- Function: links a servo's arm to the horn of an aileron.
- Both eyes lie in one plane, 56.2 mm apart, and turn in step through 20° each way.
- Arm: 2.5 mm thick, with a 3.1 mm hole. Horn: 2.5 mm thick, with a 3.2 mm hole.
- Both are entered from the same side. Push-on clips, 1.5 mm thick, go on behind them.
- Force: the stalled servo gives 1.5 N m on a 20 mm arm. At the end of the swing, where the arm stands most askew, that is 88 N, push or pull.
- It hangs in the open under the wing and gets wet.
- No slack beyond that of the holes, and no adjustment needed.
- 60 a year.

The distance is fixed and nothing needs adjusting, so a bent wire beats a threaded rod with two end fittings: fewer parts and no play in threads. The 3.1 mm hole asks for 3 mm wire. Stainless 304 needs no coating, which would only wear off in the eyes.

Both ends turn down by 90°, with a centreline radius of 4.5 mm. Each leg is 11 mm long, which leaves 6.5 mm straight: 2.5 mm for the eye, 1.5 mm for the clip, and about 2 mm beyond it so that the clip can't creep off.

The wire runs about 6 mm beside the eyes, so 88 N bends it by about 530 N mm. Over 2.65 mm³ that is some 200 MPa, which drawn stainless wire stands. At this length it would buckle only above 2 kN.

The part in OpenSCAD (millimetres):

```openscad
// Aileron rod.

$fn = 96;

HINGE_X = -190;
KNUCKLE_R = 1.5;
SERVO = [40, 20, 38];
ROD_D = 3;
ROD_R = 4.5;
ROD_LEG = 11;
WING_SERVO_X = -135;
AILERON_ROD = [HINGE_X - WING_SERVO_X, 0, -KNUCKLE_R - SERVO[1] / 2];
length = norm(AILERON_ROD);
eps = 0.01;

// A leg along -z and its bend towards +x, with the corner at the origin
module bent_leg() {
    translate([0, 0, -ROD_LEG])
        cylinder(d = ROD_D, h = ROD_LEG - ROD_R + eps);
    translate([ROD_R, 0, -ROD_R])
        rotate([90, 0, 180])
            rotate_extrude(angle = 90)
                translate([ROD_R, 0])
                    circle(d = ROD_D);
}

module rod() {
    union() {
        bent_leg();
        translate([ROD_R - eps, 0, 0])
            rotate([0, 90, 0])
                cylinder(d = ROD_D, h = length - 2 * ROD_R + 2 * eps);
        translate([length, 0, 0])
            mirror([1, 0, 0])
                bent_leg();
    }
}

rod();
```
